This upright ties the top of a cleaning robot to its floor plate on the left side. 1,000 a year. Datum: x from the centre line, y positive to the rear, z from the floor. It stands on a steel plate at z = 232 and may reach z = 900. A shelf and a top frame bear against it at x = 218, each with two M6 screws at y −85 and −25; these lie at z = 386 and z = 826. Plastic covers outside need three M4 fixing points on a face at y = −114, looking forward, 18 mm in from their inner skin, at z of about 350, 720 and 860. That skin is at x = 287, 269 and 253 there. Outside the upright, a valve stands on the floor plate from x 236 to 264 and y −101 to −11. When someone leans on the handle, this side takes 200 N down, 442 mm behind the upper screws; pushing adds 100 N forward at z = 1,025. Hoses and cables must cross it.

The load is mainly bending in the fore-and-aft plane: 200 N × 0.442 m = 88 N m. A wide web in that plane carries it, so I bend a channel from 3 mm S235, 116 mm deep, open to the outside, and weld its foot to the floor plate. The valve stands inside the channel. The front flange runs outward to about 12 mm short of the covers' skin and narrows with the body toward the top at z = 882; it has the three 4.5 mm holes. A 15 mm lip stiffens the rear edge. Three windows, 68 mm wide with 15 mm corners, let hoses and cables through. Beside each window a 24 mm strip is left front and rear, about 92 mm apart, so the lean puts 88 / 0.092 = 960 N in each, or 13 MPa over 72 mm². The web has four 6.6 mm holes for the shelf and top frame.

CAD program (CadQuery, mm):

```python
"""Left side frame."""

import math
import cadquery as cq

WALL = 3  # vacuum-formed ABS
GLUE = 0.1  # bond line under blocks, brackets and strips
AXIS_Y = 20  # bearings round the body are taken from here
BODY_ROWS = [(200, 294.5, -368, 389, 2.5, 4.5), (445, 286.5, -358, 380, 2.4, 4.1), (645, 277.5, -336, 370, 2.25, 3.7),
             (790, 266, -311, 358, 2.2, 3.45), (900, 250, -289, 343, 2.2, 3.25), (1060, 224, -254, 313, 2.2, 3.05)]
BODY_DRAFT = 0.028  # both shells narrow away from their seam
SPLIT_Y = -96  # upright seam in each flank, where the body is widest
BASE_DRAFT = 2


def body_row(z):
    k = min(max(sum(r[0] <= z for r in BODY_ROWS) - 1, 0), len(BODY_ROWS) - 2)
    p, a, b, q = BODY_ROWS[max(k - 1, 0)], BODY_ROWS[k], BODY_ROWS[k + 1], BODY_ROWS[min(k + 2, len(BODY_ROWS) - 1)]
    h, t = b[0] - a[0], (z - a[0]) / (b[0] - a[0])
    return [a[i] + (b[i] - a[i]) * t * t * (3 - 2 * t) + h * t * (1 - t) * ((1 - t) * (b[i] - p[i]) / (b[0] - p[0]) - t * (q[i] - a[i]) / (q[0] - a[0]))
            for i in range(1, 6)] + [SPLIT_Y, BODY_DRAFT]


def reach(shape, t):
    """Radius of a plan at the bearing t: 0 is ahead, 90 is +x, 180 astern."""
    half, front, back, full_front, full_back, widest, draft = shape
    s, c = abs(math.sin(math.radians(t))), math.cos(math.radians(t))

    def beyond(r):
        y = AXIS_Y - r * c - widest
        depth, n = (widest - front, full_front) if y < 0 else (back - widest, full_back)
        return ((r * s / (half - draft * (math.hypot(y, 14) - 14))) ** n + (abs(y) / depth) ** n) ** (1 / n) - 1
    r = 300
    for _ in range(5):
        r -= (off := beyond(r)) * 0.01 / (beyond(r + 0.01) - off)
    return r


def polar(t, r, z):
    return cq.Vector(r * math.sin(math.radians(t)), AXIS_Y - r * math.cos(math.radians(t)), z)


def bearing(p):
    return math.degrees(math.atan2(p.x, AXIS_Y - p.y))


def plain(t, z):
    return polar(t, reach(body_row(z), t), z)


def normal(t, z):
    return (plain(t + 0.05, z) - plain(t - 0.05, z)).cross(plain(t, z + 0.05) - plain(t, z - 0.05)).normalized()


def under(t, z, depth):
    """The point at height z that lies so deep under the surface."""
    at = z
    for _ in range(4):
        at = z + depth * normal(t, at).z
    p = plain(t, at) - normal(t, at) * depth
    return cq.Vector(p.x, p.y, z)


def solve(f, low, high):
    rising = f(high) > f(low)
    for _ in range(40):
        middle = (low + high) / 2
        low, high = (low, middle) if (f(middle) > 0) == rising else (middle, high)
    return low


def at_y(y, z):
    return solve(lambda t: plain(t, z).y - y, 0, 180)


def depth_of(p):
    return (plain(bearing(p), p.z) - p).dot(normal(bearing(p), p.z))


def bonded(place, corners):
    """The place, shifted along its z until these corners lie on the inside of the shell."""
    shift = min(depth_of(place.toWorldCoords(c)) for c in corners) - WALL - GLUE
    return cq.Plane(place.toWorldCoords((0, 0, shift)), place.xDir, place.zDir)


Y = cq.Vector(0, 1, 0)
CLEAR = {3: 3.4, 4: 4.5, 5: 5.5, 6: 6.6, 8: 9}


def grid(xs, ys):
    return [(x, y) for x in xs for y in ys]


FLOOR_Z = 226
FLOOR_T = 6
BAY_Z = FLOOR_Z + FLOOR_T
SHELF_Z = 402
TOP_FRAME_Z = 806
FRAME_X, FRAME_T, FRAME_Y, FRAME_TOP = 218, 3, (-114, 2), 882
BRACKET_T = 4
BRACKET_HOLE = 18
BRACKET_LEG = 22


def body_bracket(z):
    p = under(at_y(FRAME_Y[0] + 8, z), z, WALL)
    n = normal(bearing(p), z)
    n = cq.Vector(n.x, 0, n.z).normalized()
    return bonded(cq.Plane(cq.Vector(p.x, FRAME_Y[0] - BRACKET_T, p.z), n.cross(Y), n),
                  [(x, -y, (y - 1) * LEAN) for x, y in grid((12, -12), (2 * BRACKET_T, BRACKET_LEG))])


LEAN = math.tan(math.radians(BASE_DRAFT))
SHELL_SCREWS = [body_bracket(z).toWorldCoords((0, -BRACKET_T - FRAME_T, -BRACKET_HOLE)) for z in (350, 720, 862)]
SIDE_SCREWS = grid((-85, -25), (SHELF_Z - 16, TOP_FRAME_Z + 20))

# bent sheet: front flange, web and short rear flange
x, t = FRAME_X, FRAME_T
front, rear = FRAME_Y
frame = (
    cq.Workplane("XY", origin=(0, 0, BAY_Z))
    .polyline([(290, front), (x, front), (x, rear), (x + 15, rear),
               (x + 15, rear - t), (x + t, rear - t), (x + t, front + t), (290, front + t)])
    .close()
    .extrude(FRAME_TOP - BAY_Z)
)
frame = frame.edges("|Z and <X").fillet(2 * t)
frame = (
    frame.edges("|Z")
    .edges(cq.selectors.BoxSelector((x + t - 1, front + t - 1, BAY_Z), (x + t + 1, rear - t + 1, FRAME_TOP)))
    .fillet(t)
)

# the front flange follows the body
edge = [(body_row(z)[0] - 15, z) for z in (BAY_Z, 500, 720, FRAME_TOP)]
frame = frame.intersect(
    cq.Workplane("XZ", origin=(0, 20, 0))
    .polyline([(200, BAY_Z), *edge, (200, FRAME_TOP)])
    .close()
    .extrude(150)
)

# windows in the web
for low, high in ((255, 355), (440, 580), (605, 745)):
    frame = frame.cut(
        cq.Workplane("YZ", origin=(210, 0, 0))
        .center(-56, (low + high) / 2)
        .rect(68, high - low)
        .extrude(20)
        .edges("|X")
        .fillet(15)
    )

# screw holes for the shelf and top frame, then for the shell brackets
frame = frame.cut(
    cq.Workplane("YZ", origin=(FRAME_X - 1, 0, 0))
    .pushPoints(SIDE_SCREWS)
    .circle(CLEAR[6] / 2)
    .extrude(FRAME_T + 2)
)
frame = frame.cut(
    cq.Workplane("XZ", origin=(0, front + t + 1, 0))
    .pushPoints([(p.x, p.z) for p in SHELL_SCREWS])
    .circle(CLEAR[4] / 2)
    .extrude(FRAME_T + 2)
)

result = frame
```
